Grippers bolt to this piece at the lower end of a robot's hollow shaft, Ø25 with an 18 mm bore. The tool face follows ISO 9409-1-40-4-M6: four M6 threads on a 40 mm circle, a 6 mm pin hole on the same circle and a Ø25 recess. From the shaft's lower end, a dimple for an M5 set screw lies 13 mm up, 22.5° round from the pin, and the piece's top must meet a Ø34 rubber stop ring 31 mm up. At the top of the stroke it enters a Ø53 opening. It carries 10 kg, 20 N m of turning torque and up to 1,200 N along the shaft, and must come off for service without marking the shaft's running surface. Production is 500 a year, for indoor use.

Because it must come off cleanly, the flange clamps the shaft with two M4 screws across a slit. At about 3 kN each they hold 0.15 × 2 × 6,000 × 0.0125 = 22.5 N m before any leverage. That is little over the 20 N m peak, and too little once 1,200 N along the shaft is added, so a set screw in the shaft's dimple backs them up.

A second slit, level and 2 mm high, parts the clamp from the tool face over most of the width. Closing the clamp then does not bend the face. It leaves 7 mm of metal there for the M6 threads, so tool screws should reach no further.

The body is Ø50, which leaves 1.5 mm all round in the cover's opening. A Ø32 neck above it lands on the stop ring.

I turn it from C45, then drill and slit it on the mill. Nickel plating keeps the tool face from rusting.

CAD program (CadQuery, mm):

```python
"""Tool flange. The tool face lies on z = 0 and looks down; the shaft's lower end rests at z = 6."""

import math
import cadquery as cq

PITCH = {2.5: 0.45, 3: 0.5, 4: 0.7, 5: 0.8, 6: 1, 8: 1.25, 10: 1.5}
CORE = {3: 2.5, 4: 3.3, 5: 4.2, 6: 5, 8: 6.8, 10: 8.5}
CLEAR = {2.5: 2.9, 3: 3.4, 4: 4.5, 5: 5.5, 6: 6.6}
DRILL_POINT = 140
LEAD_IN = 0.5
SHAFT_D = 25
SHAFT_BORE = 18
GROOVE_ANGLES = (45, 135, 225, 315)


def polar(diameter, angles):
    return [(diameter / 2 * math.cos(math.radians(a)), diameter / 2 * math.sin(math.radians(a))) for a in angles]


TOOL_D = 50
TOOL_H = 29
TOOL_NECK_D = 32
TOOL_NECK_H = 8
TOOL_SLIT_Z, TOOL_SLIT, TOOL_SLIT_END, TOOL_SPLIT = 7, 2, 10, 1.5
TOOL_CLAMP_X, TOOL_CLAMP_ZS, TOOL_CLAMP_SINK = -17.5, (14.5, 23), (7.5, 8)
TOOL_SCREW_Z, TOOL_SCREW_ANGLE = 19, 22.5  # a set screw in a dimple of the shaft backs up the clamp
TOOL_HOLES, TOOL_THREAD, TOOL_RECESS, TOOL_PIN, TOOL_PIN_SPOT = polar(40, GROOVE_ANGLES), 9, (25, 4), (6, 7), (20, 0)  # ISO 9409-1-40-4-M6
TOOL_SEAT = 6


def turned(*points):
    """A round piece from its half section (r, z)."""
    return cq.Workplane("XZ").polyline(points).close().revolve(360, (0, 0, 0), (0, 1, 0))


def drilled_depth(m, depth):
    return depth + 3 * PITCH[m]


def drill_tip(r):
    return r / math.tan(math.radians(DRILL_POINT / 2))


def blind_thread(m, depth):
    """A blind tapped hole that runs up from z = 0."""
    floor, r = drilled_depth(m, depth), CORE[m] / 2
    return turned((0, -1), (m / 2, -1), (m / 2, depth), (r, depth), (r, floor), (0, floor + drill_tip(r)))


def dowel_hole(d, depth):
    """Drilled, and reamed nearly to its floor."""
    r = d / 2
    return turned((0, 0), (r, 0), (r, depth + 1), (0, depth + 1 + drill_tip(r)))


r, neck, top, c = TOOL_D / 2, TOOL_NECK_D / 2, TOOL_H + TOOL_NECK_H, LEAD_IN
shaft, inner = SHAFT_D / 2, SHAFT_BORE / 2
recess, recess_depth = TOOL_RECESS[0] / 2, TOOL_RECESS[1]

flange = turned(
    (recess + c, 0), (r - 1, 0), (r, 1), (r, TOOL_H - c), (r - c, TOOL_H), (neck, TOOL_H), (neck, top - c), (neck - c, top),
    (shaft + c, top), (shaft, top - c), (shaft, TOOL_SEAT), (inner, TOOL_SEAT),
    (inner, recess_depth), (recess, recess_depth), (recess, c),
)

# tool face
thread = blind_thread(6, TOOL_THREAD)
for x, y in TOOL_HOLES:
    flange = flange.cut(thread.translate((x, y, 0)))
flange = flange.cut(dowel_hole(*TOOL_PIN).translate((*TOOL_PIN_SPOT, 0)))

# clamp screws
sink_d, sink_y = TOOL_CLAMP_SINK
clamps = cq.Workplane("XZ", origin=(0, -sink_y, 0)).pushPoints([(TOOL_CLAMP_X, z) for z in TOOL_CLAMP_ZS])
flange = (
    flange
    .cut(clamps.circle(sink_d / 2).extrude(r, combine=False))
    .cut(clamps.circle(CLEAR[4] / 2).extrude(-sink_y, combine=False))
    .cut(clamps.circle(4 / 2).extrude(-TOOL_D, combine=False))
)

# set screw
flange = flange.cut(
    cq.Workplane("YZ", origin=(5, 0, TOOL_SCREW_Z))
    .circle(5 / 2)
    .extrude(r - 5)
    .rotate((0, 0, 0), (0, 0, 1), TOOL_SCREW_ANGLE)
)

# slit and split
flange = flange.cut(
    cq.Workplane("XY")
    .box(TOOL_D, TOOL_D, TOOL_SLIT, centered=(False, True, False))
    .translate((TOOL_SLIT_END - TOOL_D, 0, TOOL_SLIT_Z))
)
flange = flange.cut(
    cq.Workplane("XY")
    .box(TOOL_D, TOOL_SPLIT, top, centered=(False, True, False))
    .translate((-TOOL_D, 0, TOOL_SLIT_Z + 1))
)

result = flange
```
